Three of these hold a shelf with a code reader and a laser sensor above the roof plate of a robot's gripper.

- The shelf's underside must be 54 above the roof's top face.
- The roof is 20 thick. An M8 × 30 screw comes up through it.
- The shelf is 8 thick. An M8 × 20 screw comes down through it, on the same axis.
- Two of the shelf's holes are only 10 from its edge, and the part must not stick out there.
- Shelf and sensors weigh about 1.4 kg and are swung about with the arm.
- Light weight is welcome.
- 1500 a year.

With 1.4 kg on three supports, the threads set the size rather than the load. A 16 mm round bar leaves 4 mm of wall round an M8 thread, and its edge stays 2 mm inside the shelf's.

The bar is 6061 aluminium, sawn to 54 mm and tapped at both ends. Nothing else has to be machined.

The screws reach 10 mm into the lower end and 12 mm into the upper. The threads are 17 deep, so neither screw can bottom before it clamps. With the tap's run-out, each hole is about 21 deep, and some 11 mm of solid bar remains between them.

Both ends are the same, so the pillar can't be fitted the wrong way up.

The model, in build123d:

```python
"""Pillar."""

import math
from typing import NamedTuple
from build123d import *

PITCH = {3: 0.5, 4: 0.7, 5: 0.8, 6: 1, 8: 1.25, 10: 1.5, 12: 1.75, 14: 2, 16: 2, 20: 2.5}
X, Y, Z = Vector(1, 0, 0), Vector(0, 1, 0), Vector(0, 0, 1)


def on(at, way):
    """The plane through a point that looks one way; its x is toward X, or Y if it looks along X."""
    toward = Y if abs(way.X) > 0.9 else X
    return Plane(origin=at, x_dir=toward - way * toward.dot(way), z_dir=way)


def outline(*corners):
    """A face through corners (x, y) or (x, y, radius)."""
    points, edges, ends = [Vector(c[0], c[1]) for c in corners], [], []
    for k, (corner, p) in enumerate(zip(corners, points)):
        a, b = (points[k - 1] - p).normalized(), (points[(k + 1) % len(points)] - p).normalized()
        if len(corner) < 3:
            ends.append((p, None, p))
            continue
        half = math.acos(a.dot(b)) / 2
        back = corner[2] / math.tan(half)
        ends.append((p + a * back, p + (a + b).normalized() * corner[2] * (1 / math.sin(half) - 1), p + b * back))
    for (start, middle, end), following in zip(ends, ends[1:] + ends[:1]):
        if middle is not None:
            edges.append(Edge.make_three_point_arc(start, middle, end))
        if (following[0] - end).length > 1e-6:
            edges.append(Edge.make_line(end, following[0]))
    return Face(Wire(edges))


def oblong(x0, x1, y0, y1, r):
    return outline((x0, y0, r), (x1, y0, r), (x1, y1, r), (x0, y1, r))


def prism(face, plane, long):
    return Solid.extrude(plane * face, plane.z_dir * long)


def spun(*corners, at=(0, 0, 0), way=Z):
    """A solid of revolution from corners (radius, height) or (radius, height, fillet)."""
    return Solid.revolve(on(at, way).location * (Plane.XZ * outline(*corners)), 360, Axis(at, way))


class Seat(NamedTuple):
    """A round face or bore: its floor's centre, the way it opens, its diameter and depth, and what is left in its middle."""
    at: tuple
    way: Vector
    d: float
    deep: float
    middle: float = 0
    lead_in: float = 0

    def solids(self):
        r, c = self.d / 2, self.lead_in
        mouth = [(r, self.deep - c), (r + c + 1, self.deep + 1)] if c else [(r, self.deep)]
        return [spun((self.middle / 2, 0), (r, 0), *mouth, (self.middle / 2, mouth[-1][1]), at=self.at, way=self.way)]


class Pad(NamedTuple):
    """A milled face or pocket with round corners."""
    at: tuple
    way: Vector
    wide: float
    high: float
    deep: float
    corner: float = 11

    def solids(self):
        return [prism(oblong(-self.wide / 2, self.wide / 2, -self.high / 2, self.high / 2, self.corner), on(self.at, self.way), self.deep)]


class Holes(NamedTuple):
    """Drilled, tapped or reamed holes in a face; sink is the diameter and height of a counterbore or spot face above that face."""
    at: tuple
    way: Vector
    spots: list
    d: float
    deep: float
    tapped: bool = False
    sink: tuple = ()
    reamed: bool = False

    @property
    def drill(self):
        """The drill's diameter, and the depth of its full diameter."""
        return (self.d - PITCH[self.d], self.deep + 2.5 * PITCH[self.d]) if self.tapped else (self.d, self.deep)

    def places(self, lift=0):
        return [on(self.at, self.way).location * Pos(u, v, lift) for u, v in self.spots]

    def solids(self):
        d, deep = self.drill
        wall = [(0, -deep - d / 2 * math.tan(math.radians(31 if self.reamed else 20))), (d / 2, -deep)]
        wall += [(d / 2, -self.deep), (self.d / 2, -self.deep)] if self.tapped else []
        wall += [(self.d / 2, 0), (self.sink[0] / 2, 0), (self.sink[0] / 2, self.sink[1])] if self.sink else [(self.d / 2, 1)]
        hole = spun(*wall, (0, wall[-1][1]))
        return [place * hole for place in self.places()]


def tapped(at, way, spots, d, deep, sink=()):
    return Holes(at, way, spots, d, deep, True, sink)


def machine(features):
    """Cuts faces and bores, then holes."""
    for kinds in ((Seat, Pad), Holes):
        if solids := [solid for f in features if isinstance(f, kinds) for solid in f.solids()]:
            add(solids, mode=Mode.SUBTRACT, clean=False)


CENTRE = [(0, 0)]
PILLAR_LONG = 54
PILLAR_D = 16


def bar_threads(long, d=12, deep=23):
    return [tapped((0, 0, 0), -Z, CENTRE, d, deep), tapped((0, 0, long), Z, CENTRE, d, deep)]


PILLAR_THREADS = bar_threads(PILLAR_LONG, 8, 17)
face = Face(Wire.make_circle(PILLAR_D / 2))
thick = PILLAR_LONG
holes = ()
windows = ()
features = PILLAR_THREADS

with BuildPart() as piece:
    with BuildSketch():
        add(face)
        for d, spots in holes:
            with Locations(*spots):
                Circle(d / 2, mode=Mode.SUBTRACT)
        for window in windows:
            add(window, mode=Mode.SUBTRACT)
    extrude(amount=thick)
    machine(features)

result = piece.part
```
